- Function: turn a rubber track round at the end away from its sprocket, and keep it from running off sideways.
- Track: flat inner face that runs at 65 mm radius. Lugs in its middle are 20 mm wide and 11 mm high.
- Axle: 15 mm, fixed, with two sealed 6202 bearings (15 x 35 x 11 mm).
- Side room: a fork 52 mm wide inside.
- Load: peak belt pull of 880 N in each run, so 1,760 N on the wheel, at about 100 rpm.
- Environment: wet soil, grit, hosing and careless hirers.
- Quantity: 600 a year.

A wheel of 130 mm diameter at 600 a year does not pay for a forging die, so I turn it from C45 bar and zinc plate it.

The rim is 46 mm wide, which leaves 3 mm to the fork on each side. A central groove, 22 mm wide and 13 deep, guides the lugs with 1 mm at each flank and 2 mm under their tips. The flat rims beside it carry the belt.

Each face has a bearing seat 11 mm deep, bored 0.02 mm under 35 so that the outer ring is a press fit. The 30 mm bore between them leaves a shoulder for each outer ring. The bearings share the load at 880 N each.

Solid, the wheel would be needlessly heavy. Six 24 mm holes on a 36 mm radius take out 0.98 kg, and leave 4 mm under the groove and 6.5 mm round the seats.

The model, in FreeCAD:

```python
"""Idler."""

import math

import FreeCAD as App
import Part
from FreeCAD import Vector

LEAD_IN = 0.5
WHEEL_R = 65
WHEEL_W, GROOVE_W, GROOVE_DEEP, WHEEL_BORE = 46, 22, 13, 30
IDLER_HOLES = (24, 36, 6)  # size, radius and number
B6202 = (15, 35, 11)
STEEL_FIT = 0.02


def half_section(*points):
    """The outline (radius, z) of a turned piece."""
    corners = [Vector(r, 0, z) for r, z in points]
    return Part.Face(Part.makePolygon(corners + corners[:1]))


def wheel_section(radius):
    """The wheel's section: a groove for the guide lugs and a 6202 seat in each face."""
    w, g, seat, floor = WHEEL_W / 2, GROOVE_W / 2, (B6202[1] - STEEL_FIT) / 2, WHEEL_W / 2 - B6202[2]
    half = [(radius - GROOVE_DEEP, g), (radius, g), (radius, w - 1), (radius - 1, w), (seat + LEAD_IN, w), (seat, w - LEAD_IN), (seat, floor), (WHEEL_BORE / 2, floor)]
    return half_section(*half, *[(r, -z) for r, z in reversed(half)])


size, radius, count = IDLER_HOLES
idler = wheel_section(WHEEL_R).revolve(Vector(0, 0, 0), Vector(0, 0, 1), 360)
holes = []
for i in range(count):
    angle = 2 * math.pi * i / count
    base = Vector(radius * math.cos(angle), radius * math.sin(angle), -WHEEL_W / 2 - 1)
    holes.append(Part.makeCylinder(size / 2, WHEEL_W + 2, base))
idler = idler.cut(holes)

result = idler
Part.show(result)
```
